A carbon brush must slide straight onto a motor's commutator and receive its current. Heights count from the motor's axis, depths from the brush's middle toward the rear.

- Brush: 8 mm across, 25 mm along the axis, 25 mm high; it may wear by 8 mm.
- Commutator: 80 mm diameter.
- An insulating ring faces the part at 23.5 mm depth. Two M4 screws come through it at 58 mm height, 10 mm either side of the middle. Ribs on the ring, 3 mm high, locate the part: the room between them runs from 15.2 mm on one side of the middle to 23.2 mm on the post's side, and from 51.8 mm height outward.
- A post with a 5 mm shank, at 60 mm height and 18 mm to one side, carries a spring whose 8 mm wide finger follows the brush down.
- Two cable terminals, for the brush's braid and for a link, take M4 screws driven from outside.
- 18 A continuously, 105 A at peak, in air at about 120 °C.
- 12,000 a year.

The part is guide, bracket and conductor in one, so it is brass. Box, foot, post boss and terminal lug point in different directions; investment casting forms them together, and only the working faces are cut.

The pocket is broached to 8.1 x 25.1 mm, so the brush slides with 0.1 mm of play between walls of about 3 mm. It starts 1.5 mm above the commutator and ends at 62 mm height, which guides 20.5 mm of a new brush and 15.5 mm of one worn by 8 mm. A notch 10 mm wide and 8 mm deep in one wall lets the spring's finger follow the full wear.

An 8 mm thick foot is faced where it meets the ring and tapped for the two M4 screws. It sits between the ring's ribs with 0.2 mm of play at each. The post's hole runs through a 10 mm boss into the foot, which gives a long grip. The braid's lug stands on the side away from the spring. The link's screw enters the top of the foot, so both terminals are reached from outside.

The model, in OpenSCAD:

```openscad
// Brush holder. Y is the height above the motor's axis; Z runs to the rear, with the brush's middle at Z = 284.

$fn = 96;
eps = 0.01;

COMMUTATOR_D = 80;
TAP_DRILL = 3.3;  // M4
PITCH = 0.7;
BRUSH = [8, 25, 25];  // IEC 60136: tangential, radial, axial
BRUSH_AT = 284;
BRUSH_PLAY = 0.1;
BOX_WALL = 3;
BOX_CLEAR = 1.5;
BOX_TOP = 62;
NOTCH_W = 10;
NOTCH_DEPTH = 8;
FOOT_T = 8;
FOOT_SPAN = [-15, 23];
FOOT_FROM = 52;
FOOT_TO = 66;
FOOT_R = 3;
FOOT_FRONT = BRUSH_AT + BRUSH[2] / 2 + BOX_WALL;
HOLDER_SCREWS = [[-10, 58], [10, 58]];
BRAID_LUG = [11, 8, 10];
BRAID_SCREW_AT = -13;
LINK_LAND = [12, 2];  // the links' lugs lie on the foot's top, which this land lengthens
LINK_GRIP = 8;
LINK_SCREW_AT = FOOT_FRONT + 3;
POST_AT = [18, 60];
POST_D = 5;
POST_BOSS_D = 10;
POST_COLLAR_T = 2;
SPRING_W = 8;
SPRING_END_PLAY = 0.2;
RING_AT = FOOT_FRONT + FOOT_T;

POST_COLLAR_AT = BRUSH_AT + SPRING_W / 2 + SPRING_END_PLAY;
POST_SEAT = POST_COLLAR_AT + POST_COLLAR_T;

// A blind tapped hole from z = 0 upward, with the drill's point.
// Tap and drill each go one and a half pitches further, rounded up to half a millimetre.
module tapped(size, grip) {
    spare = ceil(3 * PITCH) / 2;
    tap = grip + spare;
    drill = grip + 2 * spare;
    translate([0, 0, -eps])
        cylinder(d = size, h = tap + eps);
    rotate_extrude()
        polygon([
            [0, 0],
            [TAP_DRILL / 2, 0],
            [TAP_DRILL / 2, drill],
            [0, drill + TAP_DRILL / 2 / tan(70)]
        ]);
}

module brush_box() {
    width = BRUSH[0] + 2 * BOX_WALL;
    length = BRUSH[2] + 2 * BOX_WALL;
    translate([0, 0, FOOT_FRONT - length])
        linear_extrude(length)
            difference() {
                translate([-width / 2, BOX_TOP / 2])
                    square([width, BOX_TOP / 2]);
                circle(d = COMMUTATOR_D + 2 * BOX_CLEAR, $fn = 360);
            }
}

module foot() {
    translate([FOOT_SPAN[0], FOOT_FROM, FOOT_FRONT])
        linear_extrude(FOOT_T)
            offset(r = FOOT_R) offset(delta = -FOOT_R)
                square([FOOT_SPAN[1] - FOOT_SPAN[0], FOOT_TO - FOOT_FROM]);
}

module box_pocket() {
    width = BRUSH[0] + BRUSH_PLAY;
    length = BRUSH[2] + BRUSH_PLAY;
    translate([-width / 2, BOX_TOP / 2, BRUSH_AT - length / 2])
        cube([width, BOX_TOP / 2 + eps, length]);
}

// The holder above the commutator
module holder_body() {
    brush_box();
    foot();
    translate([POST_AT[0], POST_AT[1], POST_SEAT])
        cylinder(d = POST_BOSS_D, h = FOOT_FRONT - POST_SEAT + eps);
    translate([-LINK_LAND[0] / 2, BOX_TOP, FOOT_FRONT - LINK_LAND[1]])
        cube([LINK_LAND[0], FOOT_TO - BOX_TOP, LINK_LAND[1]]);
    translate([-BRUSH[0] / 2 - BOX_WALL - BRAID_LUG[0], BOX_TOP - BRAID_LUG[1], BRUSH_AT - BRAID_LUG[2] / 2])
        cube([BRAID_LUG[0] + eps, BRAID_LUG[1], BRAID_LUG[2]]);
}

difference() {
    holder_body();

    // the spring's finger follows the brush down this notch
    translate([0, BOX_TOP - NOTCH_DEPTH, BRUSH_AT - NOTCH_W / 2])
        cube([BRUSH[0], NOTCH_DEPTH + eps, NOTCH_W]);

    box_pocket();

    for (place = HOLDER_SCREWS)
        translate([place[0], place[1], FOOT_FRONT - eps])
            cylinder(d = 4, h = FOOT_T + 2 * eps);

    translate([POST_AT[0], POST_AT[1], POST_SEAT - eps])
        cylinder(d = POST_D, h = RING_AT - POST_SEAT + 2 * eps);

    translate([BRAID_SCREW_AT, BOX_TOP + eps, BRUSH_AT])
        rotate([90, 0, 0])
            cylinder(d = 4, h = BRAID_LUG[1] + 2 * eps);

    translate([0, FOOT_TO, LINK_SCREW_AT])
        rotate([90, 0, 0])
            tapped(4, LINK_GRIP);
}
```
